A piston in a rotary table runs against a steel stop bolt at each end of the swing. This pad sits in the bolt's tip and softens the blow, after which the steel rim takes over.

- Bolt tip: a cup 7 across and 5 deep, with a 118° conical floor. Behind it, a blind hole 3.5 across, 11 deep from the tip.
- The pad must stay in by itself, without glue.
- Energy to take at each stop: 0.025 J.
- It must be pressed flush with the rim by 46 N, the thrust at the lowest air pressure. Otherwise the end angle would change with pressure.
- At full pressure the thrust is 509 N, and the pad must survive being held flush under it.
- Greasy, dry air at 5 to 50 °C and up to 1 MPa.
- 24,000 a year.

Energy calls for a stiff pad, while 46 N sets the ceiling. I settle on 75 Shore A and 1.1 of travel, estimated to be flush at 38 N. Over a head 6.4 long that shortens the rubber by a sixth.

Rubber doesn't compress; it bulges. The head is 6 across in the 7 mm cup. Pressing it flush displaces about 26 mm³, and the gap round it holds about 51, so the pad never jams solid. Beyond that the rim carries the load, whatever the pressure.

The head rests on the cup's conical floor. A 3.8 stem is pushed into the 3.5 hole and holds by its own squeeze. A 1.5 vent runs right through, or air trapped behind the stem would push it out.

The pad is compression moulded in NBR, parted at the head's shoulder, with a core pin for the vent. Rubber is stiffer when struck than when pressed slowly. By estimate it then takes just the 0.025 J asked for, so this needs a test on struck pads.

The part in CadQuery (millimetres):

```python
"""Cushion pad."""

import math
import cadquery as cq

lead_in = 0.3  # the chamfers on head and stem measure one or two times this
drill_angle = 140
cup_d = 7
cup_depth = 5
jig_drill_angle = 118
pad_d, pad_proud, pad_stem_d, pad_end_z = 6, 1.1, 3.8, 10  # free sizes; 75 Shore A
pad_vent_d = 1.5  # lets the air out of the blind hole behind the stem


def drill_point(d, angle=drill_angle):
    return d / 2 / math.tan(math.radians(angle / 2))


def pad_outline():
    """The bolt's tip is at z = 0. The head seats on the cup's conical floor, and the stem is tight in the hole behind it."""
    head, stem, vent, c = pad_d / 2, pad_stem_d / 2, pad_vent_d / 2, lead_in
    seat = [(d / 2, cup_depth + drill_point(cup_d - d, jig_drill_angle)) for d in (pad_d, pad_stem_d)]
    return [(vent, -pad_proud), (head - 2 * c, -pad_proud), (head, 2 * c - pad_proud), *seat, (stem, pad_end_z - 2 * c), (stem - c, pad_end_z), (vent, pad_end_z)]


result = cq.Workplane("XZ").polyline(pad_outline()).close().revolve(360, (0, 0), (0, 1))
```
